At each end of a servo rotor, a piece closes off the magnets and gives metal to remove when the rotor is balanced for 3000 rpm. It presses onto a 22.03 mm shaft and fills the 2.5 mm between the steel core and the shaft's 24 mm shoulder at the front. The magnets reach a diameter of 40.6 mm, and the stator's bore is 42 mm. The core's end face has five raised pegs, 1.5 mm across and 0.2 mm high, at 15 mm radius and 72° apart; the piece must still lie flat. It must not short the magnets' field. Two go into each motor, 40,000 a year.

Steel here would carry flux from magnet to magnet, and aluminium gives little weight to take away. Brass is dense and not magnetic. A flat ring can be pierced and blanked from 2.5 mm strip, with the bore sized afterwards to 22 mm for the press fit.

The outside is 40.4 mm, just under the magnets, so it covers their ends and never stands proud of their crowns. Ten holes of 3 mm lie on a 31 mm circle. Five take the core's pegs with room to spare, and since there are ten, the ring fits in any of ten positions. Between neighbouring holes 6.6 mm of solid brass remain for balancing. A 3 mm hole drilled there takes away up to 0.15 g at 15.5 mm, which is 2.3 g mm.

The model, in FreeCAD:

```python
"""Balance ring. Every second hole takes a peg of the core's end face."""

import FreeCAD as App
import Part
from FreeCAD import Vector

POLES = 10
CORE_D = 34.5
CORE_BORE = 22
MAGNET_T = 3
GLUE_LINE = 0.05
ROTOR_D = CORE_D + 2 * (GLUE_LINE + MAGNET_T)
BALANCE_T, BALANCE_PCD, BALANCE_HOLE = 2.5, 31, 3

ring = Part.makeCylinder(ROTOR_D / 2 - 0.1, BALANCE_T)
bore = Part.makeCylinder(CORE_BORE / 2, BALANCE_T + 2, Vector(0, 0, -1))
hole = Part.makeCylinder(BALANCE_HOLE / 2, BALANCE_T + 2, Vector(BALANCE_PCD / 2, 0, -1))
holes = [hole.rotated(Vector(0, 0, 0), Vector(0, 0, 1), i * 360 / POLES) for i in range(POLES)]
ring = ring.cut([bore] + holes)

result = ring
Part.show(result)
```
